Two posts side by side carry a robot's head above its shoulder beam; with 200 robots a year that makes 400. The datum is the beam's upper face. The beam is 30 mm thick and has a 6.6 mm hole under each post, 50 mm from the centre line. The head's 3 mm steel yoke rests 99 mm above the datum and has 6.6 mm holes to match. Directly under it lies a plastic collar 3 mm thick, with an 11.5 mm hole at each post; it must be held without being crushed. Cables fill the middle 36 mm between the posts, and the collar's wall begins about 63 mm from the centre. Someone may push the head with 50 N, 241 mm above the datum. The posts are fitted before the head, with access from all sides.

Both ends need a flat face and a thread, which makes this a lathe part. Free-cutting steel bar of 16 mm turns quickly, and zinc protects it.

The post rises 96 mm to a shoulder, then continues as an 11 mm spigot for 3 mm. The collar sits on the shoulder round the spigot, and the yoke bears on the spigot's end, so the screw's force passes through steel and not through the plastic.

M6 threads 14 mm deep at both ends take a long screw up through the beam and a short one down through the yoke. A 6 mm cross hole at half height takes a bar to hold the post while it is tightened. The 50 N push gives each post 4.8 N m there, or about 27 MPa with the hole turned the worst way. The bored spigot sees 3.6 N m at its foot, or about 30 MPa. The 16 mm diameter leaves 24 mm to the cables and 5 mm to the collar's wall.

CAD program (CadQuery, mm):

```python
"""Neck post."""

import cadquery as cq

WALL = 3  # after forming
COLLAR_Z = (1054, 1086)
POST_D = 16
POST_TAP = 14
TOMMY_D = 6
BEAM_Z = 957
BEAM_H = 30
NECK_SPIGOT = 11
NECK_L = COLLAR_Z[1] - WALL - BEAM_Z - BEAM_H


def blind_hole(d, depth, drill, beyond):
    """A tapped or reamed hole that goes down from z = 0, with its drill's hole and point beyond it."""
    core, floor = drill / 2, -depth - beyond
    return (
        cq.Workplane("XZ")
        .polyline([(0, 0), (0, floor - 0.6 * core), (core, floor), (core, -depth), (d / 2, -depth), (d / 2, 0)])
        .close()
        .revolve(360, (0, 0, 0), (0, 1, 0))
    )


def tapped_hole(d, pitch, depth):
    return blind_hole(d, depth, round(d - pitch + 0.01, 1), 3 * pitch)


def turned(profile, threads=()):
    """A piece revolved about z through (diameter, z) points, with blind M6 threads at (z, way out)."""
    thread = tapped_hole(6, 1, POST_TAP)
    part = (
        cq.Workplane("XZ")
        .polyline([(d / 2, z) for d, z in profile])
        .close()
        .revolve(360, (0, 0, 0), (0, 1, 0))
    )
    for z, way in threads:
        tool = thread if way > 0 else thread.rotate((0, 0, 0), (1, 0, 0), 180)
        part = part.cut(tool.translate((0, 0, z)))
    return part


def post(length, tip):
    """A post that is tapped at both ends and tightened by a tommy bar; tip is the profile beyond its upper shoulder."""
    tommy = cq.Workplane("XZ", origin=(0, 0, length / 2)).circle(TOMMY_D / 2).extrude(POST_D, both=True)
    return turned(
        [(0, 0), (POST_D - 1, 0), (POST_D, 0.5), (POST_D, length - 0.5), (POST_D - 1, length), *tip],
        [(0, -1), (tip[-1][1], 1)],
    ).cut(tommy)


top = NECK_L + WALL

result = post(NECK_L, [(NECK_SPIGOT, NECK_L), (NECK_SPIGOT, top - 0.5), (NECK_SPIGOT - 1, top), (0, top)])
```
